Bristles aside, what touches the furniture first when a robot vacuum cleaner drives into it? This part, and it must leave no mark.

Radii are from the robot's centre, heights from the floor.
- It goes round a glossy plastic bumper, outside radius 151.5 mm, which covers about 91 degrees to either side of straight ahead.
- Below it, a hard plastic edge reaches out to radius 152.5 up to a height of 20.7 mm. The part must stand proud of that edge wherever the robot can hit something while driving forward.
- A window begins at a height of 31.5 mm and must stay free.
- The robot may not become wider than the 305 mm that the hard edge measures across. Its front may reach radius 155.
- Knocks: 2.1 kg at 0.3 m/s, many times a day, for years, in sunlight and dust.
- 200,000 a year.

A soft band round a hard bumper could be moulded to its curve. A flat strip of EPDM sheet costs far less: it is die-cut, has its own adhesive, and bends to a radius of 151.5 mm by hand. EPDM also stands sunlight.

The strip is 2 mm thick, so its face lies at radius 153.5, 1 mm proud of the hard edge. It is 4 mm high and starts at a height of 20.9 mm, just above that edge. The edge thus guards the strip's lower side from being peeled off, and the window stays well clear.

It covers 166 degrees, 83 to each side. At its ends the face is 153.5 x sin 83° = 152.4 mm from the middle, just inside the hard edge's 152.5, so the robot gets no wider. A strip carried on to 90 degrees would add 2 mm. The last stretch of bumper faces sideways and can only graze things.

CAD program (build123d, mm):

```python
"""Rub strip. A flat rubber strip, stuck round the bumper's foot; the hard plastic edge below guards its lower side."""

from math import acos, sin, tan
from build123d import *

BUMPER_R = 151.5
STRIP_Z = (18, 20.7)
RUB = (4, 2)
RUB_ARC = 166
RUB_Z = STRIP_Z[1] + 0.2


def outline(*corners):
    """A sketch through corners (x, y), or (x, y, radius) where one is rounded."""
    points, ends = [Vector(*c[:2]) for c in corners], []
    for k, corner in enumerate(corners):
        at, r = points[k], corner[2] if len(corner) > 2 else 0
        back, on = (points[k - 1] - at).normalized(), (points[(k + 1) % len(points)] - at).normalized()
        half = acos(max(-1, min(1, back.dot(on)))) / 2
        ends.append((at + back * r / tan(half), at + (back + on).normalized() * r * (1 / sin(half) - 1), at + on * r / tan(half)) if r else (at, None, at))
    edges = []
    for k, (start, middle, end) in enumerate(ends):
        if middle is not None:
            edges.append(Edge.make_three_point_arc(start, middle, end))
        if (ends[(k + 1) % len(ends)][0] - end).length > 1e-5:
            edges.append(Edge.make_line(end, ends[(k + 1) % len(ends)][0]))
    face = Face(Wire(edges))
    return face if face.normal_at().Z > 0 else -face


def turned(*corners, at=(0, 0), arc=360):
    """A profile of (radius, z) revolved about an upright axis; a part turn lies evenly about +y."""
    start = Rot(0, 0, 90 - arc / 2 if arc < 360 else 90)
    return Pos(*at) * start * Solid.revolve(Plane.XZ * outline(*corners), arc, Axis.Z)


def join(*solids):
    add(list(solids))


low, (high, thick) = RUB_Z, RUB
with BuildPart() as strip:
    join(turned((BUMPER_R, low), (BUMPER_R + thick, low), (BUMPER_R + thick, low + high), (BUMPER_R, low + high), arc=RUB_ARC))

result = strip.part
```
